This is the moving part that shuts a KF40 vacuum butterfly valve, along with whatever carries and drives it. Heights are from the pipe's axis along the stem axis; angles are from the direction that the disc faces.

The rubber seat has a 35.2 mm bore, flat lands at ±15.7 and 11.2 mm stem holes, and has to be eased over the finished part. Bushes of 12 mm bore run from 24.3 to 37.7 on both sides. Above, the handle's hub has a 12 mm round bore from 37.7 to 42.7, a 9.5 mm square socket to 50.7 with its flats at 45°, and free depth to 54.0. An M5 cone-point screw comes in at height 47, at 225°.

Expect 1 bar on either face, 13 N m of twist if it jams, and 12 N m of bending at the hub's mouth. Under vacuum it may trap no gas. 1,500 a year.

Making disc and stems in one piece leaves no screw or joint in the vacuum. I cast it in 304 by lost wax, as the lens and its blended bosses are slow to mill, then turn stems and rim.

The rim is spherical, 36 mm across, so it presses 0.4 mm per side into the seat. Its edges are rounded 0.8 mm to spare the rubber. Flat shoulders at 16.5 mm press 0.8 mm into the lands.

The lens tapers from 5 to 3 mm. Even if it were 3 mm thick throughout, one bar would bend it at only about 51 N x 23.4 mm / 54 mm³ = 22 MPa.

The stems are 11.9 mm, with 0.1 mm of play in the bushes. Bending at the hub's mouth gives 12,000 / 165 = 73 MPa. The square is 9.44 mm, and 13 N m puts about 79 MPa of shear in it. Ends and flats have 30° lead-ins for the seat and the hub, and a 4 mm countersunk dimple takes the screw's point.

The model, in CadQuery:

```python
"""Disc."""

import math

import cadquery as cq

BODY_D = 78
FINE_EDGE = 0.2
DISC_D, DISC_RIM_T = 36, 3
DISC_T, LENS_R, RIM_ROUND = 5, 17.2, 0.8  # the cast nose beyond the lens is turned to size and polished round
SHOULDER_H, DISC_BOSS_D, DISC_BOSS_RIM = 16.5, 15, 2
DISC_NOSE_H, DISC_NOSE_R, DISC_BOSS_FILLET = 4, 2, 4
BUSH_BORE = 12
STEM_D, PIVOT_END, STEM_TOP = BUSH_BORE - 0.1, -32, 53.5
SQUARE, SQUARE_PLAY, SQUARE_FOOT = 9.5, 0.06, 42.5
LEAD_IN, LEAD_ANGLE = 1.4, 30  # at both ends and under each flat, for the seat and the hub
DIMPLE_D, DIMPLE_DRILL, DIMPLE_DEPTH = 4, 2, 1.6  # takes the set screw's point
STEM_FLAT, LEAD_L = (SQUARE - SQUARE_PLAY) / 2, LEAD_IN / math.tan(math.radians(LEAD_ANGLE))
SET_SCREW_H = 47
SET_SCREW_ANGLE = 225


def outline(corners):
    """A half section through corners (r, z), or (r, z, fillet radius)."""
    points = [c[:2] for c in corners]
    section = cq.Sketch().polygon(points + points[:1])
    for r, z, radius in (c for c in corners if len(c) == 3):
        section = section.vertices(cq.selectors.NearestToPointSelector((r, z, 0))).fillet(radius).reset()
    return section


def radial(angle, height, offset):
    """A plane at this offset from the stem's axis that faces outward at this angle."""
    x, y = math.cos(math.radians(angle)), math.sin(math.radians(angle))
    return cq.Plane(origin=(offset * x, offset * y, height), xDir=(0, 0, 1), normal=(x, y, 0))


def stem(end):
    """A boss and its stem, upward along z to this end."""
    section = outline([(0, DISC_NOSE_H), (DISC_NOSE_R, DISC_NOSE_H, DISC_NOSE_R),
                       (DISC_BOSS_D / 2, SHOULDER_H - DISC_BOSS_RIM, DISC_BOSS_FILLET),
                       (DISC_BOSS_D / 2, SHOULDER_H, FINE_EDGE), (STEM_D / 2, SHOULDER_H),
                       (STEM_D / 2, end - LEAD_L), (STEM_D / 2 - LEAD_IN, end), (0, end)])
    return cq.Workplane("XZ").placeSketch(section).revolve(360, (0, 0, 0), (0, 1, 0))


def disc_blank():
    """Lens, bosses and stems. The stem runs along z, the lens faces x."""
    up = cq.Vector(0, 1, 0)
    face = cq.Edge.makeTangentArc(cq.Vector(DISC_T / 2, 0, 0), up, cq.Vector(DISC_RIM_T / 2, LENS_R, 0))
    nose = cq.Edge.makeTangentArc(face.endPoint(), face.tangentAt(1), cq.Vector(-DISC_RIM_T / 2, LENS_R, 0))
    back = cq.Edge.makeTangentArc(cq.Vector(-DISC_T / 2, 0, 0), up, cq.Vector(-DISC_RIM_T / 2, LENS_R, 0))
    base = cq.Edge.makeLine(cq.Vector(-DISC_T / 2, 0, 0), cq.Vector(DISC_T / 2, 0, 0))
    lens = (
        cq.Sketch()
        .face(cq.Wire.assembleEdges([face, nose, back, base]))
        .circle(DISC_D / 2, mode="i")
        .vertices(">Y")
        .fillet(RIM_ROUND)
        .reset()
    )
    return (
        cq.Workplane("XY")
        .placeSketch(lens)
        .revolve(360, (0, 0, 0), (1, 0, 0))
        .intersect(cq.Workplane("XY").box(BODY_D, BODY_D, 2 * SHOULDER_H))
        .union(stem(STEM_TOP))
        .union(stem(-PIVOT_END).rotate((0, 0, 0), (1, 0, 0), 180))
    )


# The pivot's centre hole is left undrawn
disc = disc_blank()

flat = (
    cq.Workplane("XZ")
    .polyline([(STEM_FLAT, STEM_TOP), (STEM_FLAT, SQUARE_FOOT), (STEM_FLAT + LEAD_IN, SQUARE_FOOT - LEAD_L),
               (STEM_FLAT + LEAD_IN, STEM_TOP)])
    .close()
    .extrude(STEM_D, both=True)
)
for a in range(0, 360, 90):
    disc = disc.cut(flat.rotate((0, 0, 0), (0, 0, 1), SET_SCREW_ANGLE + a))

result = (
    disc.copyWorkplane(cq.Workplane(radial(SET_SCREW_ANGLE, SET_SCREW_H, STEM_FLAT)))
    .cskHole(DIMPLE_DRILL, DIMPLE_D, 90, depth=DIMPLE_DEPTH)
)
```
